This gear passes the motor's torque to the hollow input sleeve of a robot's base reducer.

Datum is the sleeve's end face, on the sleeve's axis. A spigot of 80 mm stands 8 mm proud of it, and the face has six M6 threads on a 96 mm circle. A 65 mm cable tube passes up through the middle. The driving pinion has 50 teeth of module 2 and 20° pressure angle. Its teeth span 0 to 22 mm above the face, and its axis is 140 mm away. The oil room round the gear has a radius of 95.5 mm and ends 26 mm above the face.

Expect 36 N m at peak and up to 2,300 rpm, reversing all day. 1,500 wanted a year.

The centre distance fixes the teeth: 2 × 140 / 2 − 50 = 90. The tip diameter is 184 mm, 3.5 mm clear of the room's wall.

Tooth force is only 36 / 0.09 = 400 N, so strength doesn't set the width, and I match the pinion's 22 mm. Wear under constant reversing matters more. Hence 16MnCr5, turned, hobbed and case-hardened, with the bore ground afterwards so that the teeth run true to the spigot. The teeth are cut 0.16 mm thin, for backlash and for what hardening may do to so large a ring.

The lower 10 mm is a web with an 80 mm bore, which centres on the spigot and takes six 6.6 mm holes. Above it, a recess 150 mm wide and 12 mm deep sinks the M6 heads below the top face and takes weight out. It leaves a rim 12.5 mm thick under the teeth.

The model, in CadQuery:

```python
"""Centre wheel."""

from math import acos, cos, degrees, pi, radians, sin, tan
import cadquery as cq


def polar(radius, angle):
    return radius * cos(radians(angle)), radius * sin(radians(angle))


def spaced(count, first=0):
    return [first + 360 * k / count for k in range(count)]


def ring(pcd, angles):
    return [polar(pcd / 2, angle) for angle in angles]


def tips(module, teeth):
    return module * (teeth + 2)


def thinning(module, teeth):
    """How much thinner the teeth are hobbed: the backlash, and room for what the quench does to them."""
    return round(module * (BACKLASH + QUENCH * teeth * tan(radians(20))), 2)


CLEAR = {6: 6.6}
LEAD_IN = 0.5
BACKLASH = 0.03
QUENCH = 0.0015  # the most that hardening swells a gear and puts it out of round, as a share of its radius
MODULE = 2
TEETH = 90
WIDTH = 22
SLEEVE_PILOT = 80
SLEEVE_SCREWS = ring(96, spaced(6))
WEB = 10
RECESS = 150


def toothed(module, teeth, width):
    """Involute teeth of 20 degrees, the first on +X."""
    pitch = module * teeth / 2
    base, root, beyond = pitch * cos(radians(20)), pitch - 1.25 * module, pitch + 1.1 * module

    def flank(radius, side, turn):
        roll, at_pitch = acos(min(base / radius, 1)), radians(20)
        half = (pi * module / 2 + thinning(module, teeth)) / (2 * pitch) + tan(roll) - roll - tan(at_pitch) + at_pitch
        return polar(radius, turn + 180 / teeth + side * degrees(half))

    low = max(base, root + 0.2)
    middle = (low + beyond) / 2
    outline = cq.Workplane("XY").moveTo(*flank(beyond, 1, -360 / teeth))
    for angle in spaced(teeth):
        outline = (
            outline.lineTo(*flank(beyond, -1, angle))
            .threePointArc(flank(middle, -1, angle), flank(low, -1, angle))
            .lineTo(*flank(root, -1, angle))
            .lineTo(*flank(root, 1, angle))
            .lineTo(*flank(low, 1, angle))
            .threePointArc(flank(middle, 1, angle), flank(beyond, 1, angle))
        )
    return outline.close().extrude(width)


# A lead-in on every outer edge, but not in the corner of the recess
blank = (
    cq.Workplane("XY")
    .circle(tips(MODULE, TEETH) / 2)
    .circle(SLEEVE_PILOT / 2)
    .extrude(WIDTH)
    .cut(cq.Workplane("XY", origin=(0, 0, WEB)).circle(RECESS / 2).extrude(WIDTH - WEB))
    .edges("%CIRCLE")
    .filter(lambda edge: abs(edge.Center().z - WEB) > 0.01 or edge.radius() < SLEEVE_PILOT / 2 + 1)
    .chamfer(LEAD_IN)
)

screw_holes = cq.Workplane("XY").pushPoints(SLEEVE_SCREWS).circle(CLEAR[6] / 2).extrude(WEB)

result = blank.cut(screw_holes).intersect(toothed(MODULE, TEETH, WIDTH))
```
